One nut holds a drone's 22 inch nose propeller on its shaft, and is the foremost thing that a person or branch can touch.

- The shaft is threaded M8 and stands 12 mm out of the propeller's hub.
- The hub's face is flat, 36 mm in diameter.
- The motor turns the propeller with up to 2.2 N·m, passed on by friction alone.
- Crews tighten and loosen it in the field with a plain 4 mm bar.
- Nothing limits the room ahead.
- It runs at up to 5,200 rpm, so it must be balanced.
- 40 a year.

Friction has to pass 2.2 N·m. At a coefficient of 0.2 and a mean radius of 12 mm, that asks for about 0.9 kN of clamping, which is light work for 12 mm of engaged M8 thread even in aluminium.

The nut is 32 mm across, so it presses on most of the 36 mm hub. It is threaded 18 mm deep, 6 mm beyond the shaft's end, so it seats on the hub before it runs out of thread.

A cross hole, 23 mm from the seat, takes the bar. It is 4.5 mm wide: a 4 mm hole would leave a 4 mm bar no play, and anodising would narrow it further. It runs right through on the centreline, which keeps the nut balanced. The front edge is rounded to 8 mm, so nothing sharp leads.

Everything else is round about one axis, so it is turned from 6061-T6 bar, tapped in the same chucking, cross-drilled in a jig and anodised.

CAD program (build123d, mm):

```python
"""Spinner nut."""

from build123d import *

CUT = Mode.SUBTRACT
NUT_D = 32
NUT_L = 28
NUT_R = 8
NUT_THREAD = 18
TOMMY = (4.5, 23)  # clears a 4 mm bar


def barrel(d, start, end):
    way = Vector(end) - Vector(start)
    return Solid.make_cylinder(d / 2, way.length, Plane(start, z_dir=way))


def post(d, x, y, z0, z1):
    return barrel(d, (x, y, z0), (x, y, z1))


def spanwise(d, y, z, x0, x1):
    return barrel(d, (x0, y, z), (x1, y, z))


with BuildPart() as nut:
    Cylinder(NUT_D / 2, NUT_L, align=(Align.CENTER, Align.CENTER, Align.MIN))
    fillet(edges().group_by(Axis.Z)[-1], NUT_R)
    add([post(8, 0, 0, 0, NUT_THREAD), post(6.8, 0, 0, 0, TOMMY[1]), spanwise(TOMMY[0], 0, TOMMY[1], -NUT_D, NUT_D)], mode=CUT)  # M8, and a hole for a tommy bar

result = nut.part
```
